Design the hot side of a flat vapour chamber that cools a 150 W processor. Take the centre of the joint with the flat opposite plate as datum. The rim is 93.2 x 94 mm with 4 mm corners. The contact face lies 5.2 mm above the joint, covers a 37.5 x 45 mm package and is flat within 0.05 mm. Inside, sixteen 5 mm pillars on a 12 mm grid, with the porous layers at their ends, reach 4.5 mm above the joint. Four 5.5 mm sleeves pass the rim on a 78 mm square, and a 2.5 mm filling tube enters at the middle of the +X edge, its end squeezed to fit a low channel. The processor pushes back with up to 274 N, and the room is under vacuum. The rim is joined at 750 °C and fins are soldered on later. Yearly need: 20,000.

Heat must cross this wall, and the wall must be formed to 4.5 mm inside depth, so I press it from 0.8 mm copper.

One deep step would thin the sheet. I split it into a field 1.5 mm deep and a pedestal 3 mm deeper, with walls leaning 35° from upright and rounded bends. The pedestal is 53.4 mm across its inside foot, which leaves a flat face about 49 mm square over the package.

The field is 85.6 mm across and leaves about 3 mm of flat rim or more for brazing. Its corners are cut back to 31.4 mm from the centre, to go round the sleeves. A channel 3.3 mm wide leads the tube in, and the rim is notched there so that the tube's tip stays inside the outline.

Holes are pierced after forming, so they stay round. Joining can warp the face, so the last 0.1 mm is skimmed off afterwards, and 0.7 mm remains.

The model, in CadQuery:

```python
"""Evaporator plate."""

from math import radians, sqrt, tan
import cadquery as cq

SOCKET_PITCH = 78  # LGA 1700 mounting square
PLATE_X, PLATE_Y, PLATE_R, PLATE_T = 93.2, 94, 4, 0.8
FIELD, FIELD_H, FIELD_R = 85.6, 1.5, 2.5  # across the inside foot of its wall
RELIEF, RELIEF_R = 31.4, 5  # from the centre to the corner reliefs
PEDESTAL, PEDESTAL_H, PEDESTAL_R = 53.4, 3, 3.5
SKIM = 0.1  # comes off the contact face last, once the chamber is sealed and soldered
WALL_LEAN, FIELD_BEND, PEDESTAL_BEND = 35, 0.5, 0.8
RECESS_X, RECESS_W, NOTCH_X, NOTCH_W, NOTCH_R = 35.4, 33, 39.8, 26, 1.5  # these guard the fill tube
CHANNEL_W = 3.3
CORNERS = [(i * SOCKET_PITCH / 2, j * SOCKET_PITCH / 2) for i in (-1, 1) for j in (-1, 1)]
FIN_H = 7.6
COVER_T = 0.6
BUSH_HOLE = 5.6
HOUSING_H = 12.5
LID_T = 1.2
Z_RIM = LID_T
Z_COVER = Z_RIM + HOUSING_H
Z_FINS = Z_COVER + COVER_T + FIN_H
Z_SEAM = Z_FINS + PLATE_T
Z_CONTACT = Z_SEAM + FIELD_H + PEDESTAL_H + PLATE_T - SKIM


def rounded(points, z=0.0):
    """A closed outline at height z from square corners (x, y, radius)."""
    plan = cq.Workplane("XY", origin=(0, 0, z))
    spots = [cq.Vector(x, y, 0) for x, y, _ in points]
    for i, (_, _, r) in enumerate(points):
        corner = spots[i]
        back = (spots[i - 1] - corner).normalized() * r
        ahead = (spots[(i + 1) % len(spots)] - corner).normalized() * r
        start, end = corner + back, corner + ahead
        mid = corner + (back + ahead) * (1 - sqrt(0.5))
        plan = plan.lineTo(start.x, start.y) if i else plan.moveTo(start.x, start.y)
        plan = plan.threePointArc((mid.x, mid.y), (end.x, end.y))
    return plan.close()


def mirrored(lower):
    """The lower corners, followed by their mirror images above the x axis."""
    return lower + [(x, -y, r) for x, y, r in reversed(lower)]


def field_outline():
    """The corners of the vapour room in plan, with the fill tube's channel."""
    side = FIELD / 2
    return mirrored([
        (-side, -RELIEF, FIELD_R),
        (-RELIEF, -RELIEF, RELIEF_R),
        (-RELIEF, -side, FIELD_R),
        (RELIEF, -side, FIELD_R),
        (RELIEF, -RELIEF, RELIEF_R),
        (side, -RELIEF, FIELD_R),
        (side, -RECESS_W / 2, FIELD_R),
        (RECESS_X, -RECESS_W / 2, FIELD_R),
        (RECESS_X, -CHANNEL_W / 2, NOTCH_R),
        (NOTCH_X + 2 * CHANNEL_W, -CHANNEL_W / 2, NOTCH_R),
    ])


def plate_outline():
    return mirrored([
        (-PLATE_X / 2, -PLATE_Y / 2, PLATE_R),
        (PLATE_X / 2, -PLATE_Y / 2, PLATE_R),
        (PLATE_X / 2, -NOTCH_W / 2, NOTCH_R),
        (NOTCH_X, -NOTCH_W / 2, NOTCH_R),
    ])


def chamber_form(skin):
    """All that lies under the evaporator's inner face, grown by skin."""
    grow = skin * tan(radians(90 - WALL_LEAN) / 2)
    pedestal = mirrored([(-PEDESTAL / 2, -PEDESTAL / 2, PEDESTAL_R), (PEDESTAL / 2, -PEDESTAL / 2, PEDESTAL_R)])
    steps = [(field_outline(), 0, FIELD_H, FIELD_BEND), (pedestal, FIELD_H, PEDESTAL_H, PEDESTAL_BEND)]
    form = cq.Workplane("XY").box(1.4 * PLATE_Y, 1.4 * PLATE_Y, 20).translate((0, 0, skin - 10))
    for outline, foot, height, bend in steps:
        level = foot + skin
        plan = rounded(outline, level)
        if grow:
            plan = plan.offset2D(grow)
        form = form.union(plan.extrude(height, taper=WALL_LEAN))
        form = form.faces(">Z").edges().fillet(bend + skin)
        floor = form.faces("|Z").filter(lambda f: abs(f.Center().z - level) < 0.01).val()
        inner = [e for wire in floor.innerWires() for e in wire.Edges()]
        form = form.newObject(inner).fillet(bend + PLATE_T - skin)
    return form


plate = (
    chamber_form(PLATE_T)
    .intersect(rounded(plate_outline()).extrude(Z_CONTACT - Z_SEAM))
    .cut(chamber_form(0))
    .cut(cq.Workplane("XY").pushPoints(CORNERS).circle(BUSH_HOLE / 2).extrude(Z_CONTACT - Z_SEAM))
)

result = plate
```
